Datum: the top of the frame plate, directly under the leg's pivot.

- Holds the inner end of a rover's sprung front leg.
- Pivot: 5 mm pin, 22 mm up. The leg is 14 mm wide, 15 mm over its bush flanges. It points 22° down at rest and swings 15° each way; the bracket must stop it at full droop.
- Spring: outside 14 mm, wire 1.5 mm, 25 mm long as fitted, standing 28 mm inboard, 3 mm up. A rubber buffer, 8 x 3 mm, goes inside it to end the upward swing.
- Plate: screw holes for M4 at 16 and 41 mm inboard. Two 3 mm dowels stand 5 mm proud, 9 mm inboard and 9 mm to each side.
- A 6 mm steel display post plugs in from below, 4 mm inboard. It sticks to a 6 x 2 mm magnet, glued in at the top of its socket.
- Loads: 190 N on the pin, 150 N at spring and buffer together, 3.1 N m of twist about the vertical.
- Two a year.

The bracket is a block 26 mm wide with a 15.6 mm slot for the leg. That leaves cheeks of 5.2 mm, and the pin presses on them with 190 / (2 x 5.2 x 5) = 3.7 MPa. The twist comes in through the pin too: 3.1 N m over the 20.8 mm between the cheeks' middles is 149 N on each, level and so square to the upright 95 N. Together that is 177 N, or 6.8 MPa. PA12 carries this easily, and printing forms the slot, spring well and stops in one piece.

The spring stands in a well 16 mm wide, round a 10 mm spigot with the buffer on top. The M4 inserts lie on either side of the well, so the spring can sit low. The slot's floor drops away under the leg as a slanted sill, on which the leg rests at full droop. A bridge over the mouth ties the cheeks together.

Twist goes into the dowels: 3.1 N m over 18 mm is 172 N each, or 11 MPa on 3 x 5 mm of nylon. Their holes are reamed, and both cheeks are reamed in line. The post's socket is reamed to 6.1 mm, as printing alone can leave it too tight; its depth of 7.5 mm takes the magnet and 5.5 mm of the post.

CAD program (build123d, mm):

```python
"""Root bracket. Holds the root of the link, which is the leg, and its spring; only its mouth shows.

X points outboard and Z up. The brief's datum lies at X -135, Z 107.
"""

import math
from build123d import *

PLAY = 0.3
DOWEL_HOLE = 6
LEG_SWING = 15
BELLY_Z = 104
PLATE_T = 3
FLOOR_Z = BELLY_Z + PLATE_T
ROOT_S = -135
ROOT_Z = 129
LINK_DROP = 22
LINK_W = 14
LINK_BOTTOM = -6
PIN_D = 5
BUSH_FLANGE = (10, 0.5)
FORK_W = 26
FORK_GAP = LINK_W + 2 * (BUSH_FLANGE[1] + PLAY)
LEVER = 28
SPRING_Z = 110
SPRING_D = 14
SPRING_WIRE = 1.5
BUFFER_Z, BRACKET_MOUTH, BRACKET_TAIL, BRACKET_TOP, BRACKET_FLOOR = 123.5, -122, -184, 146, 117
POST_S = -139
BRACKET_HOLES = (-151, -176)
LEG_DOWEL = 3
BRACKET_DOWELS = [(-144, 9), (-144, -9)]
POST_SOCKET = (6.1, 7.5)
UP = Vector(0, 0, 1)
ON_FLOOR = (Align.CENTER, Align.CENTER, Align.MIN)


def polar(r, degrees):
    return r * math.cos(math.radians(degrees)), r * math.sin(math.radians(degrees))


def rod(at, way, d, length):
    """A cylinder from a point along a direction."""
    return Solid.make_cylinder(d / 2, length, Plane(Vector(at), z_dir=way))


def cut(*bodies):
    add(list(bodies), mode=Mode.SUBTRACT)


def insert_hole(at, way, d, length):
    """The hole for a heat-set insert, with room behind it for the screw's tip."""
    return rod(at, way, d + 1, length + 1.5)


mouth, top, floor, spring_s, (c, n) = BRACKET_MOUTH, BRACKET_TOP, BRACKET_FLOOR, ROOT_S - LEVER, polar(1, LINK_DROP + LEG_SWING)
sill = lambda s: (s, ROOT_Z + (LINK_BOTTOM - (s - ROOT_S) * n) / c)  # the link lies on it at full droop
well, edge = SPRING_D / 2 + 1, ROOT_S + 5.5
with BuildPart() as p:
    with BuildSketch(Plane.XZ):
        Polygon((BRACKET_TAIL, FLOOR_Z), (-133, FLOOR_Z), (mouth, 119), (mouth, top), (-130, top), (-142, 139), (-174, 136), (BRACKET_TAIL, floor), align=None)
    extrude(amount=FORK_W / 2, both=True)
    chamfer(p.faces().sort_by(Axis.X)[-1].edges(), 1.2)
    # Slot for the link, with the spring's well and spigot
    with BuildSketch(Plane.XZ):
        Polygon((BRACKET_TAIL - 6, floor), (spring_s - well, floor), (spring_s - well, SPRING_Z), (spring_s + well, SPRING_Z), (spring_s + well, floor), (edge, floor), sill(edge),
                sill(mouth + 4), (mouth + 4, top - 2.8), (mouth - 6, top - 2.8), (mouth - 6, top + 4), (BRACKET_TAIL - 6, top + 4), align=None)
    extrude(amount=FORK_GAP / 2, both=True, mode=Mode.SUBTRACT)
    with Locations((spring_s, 0, SPRING_Z)):
        Cylinder(SPRING_D / 2 - SPRING_WIRE - 0.5, BUFFER_Z - SPRING_Z, align=ON_FLOOR)
    # Pin hole, inserts, dowels and the support post's socket
    with Locations(Plane.XZ * Pos(ROOT_S, ROOT_Z)):
        Hole(PIN_D / 2)
    cut(*(insert_hole((s, 0, FLOOR_Z), UP, 4, 6) for s in BRACKET_HOLES), *(rod((*at, FLOOR_Z), UP, LEG_DOWEL, DOWEL_HOLE) for at in BRACKET_DOWELS))
    cut(rod((POST_S, 0, FLOOR_Z), UP, *POST_SOCKET))

result = p.part
```
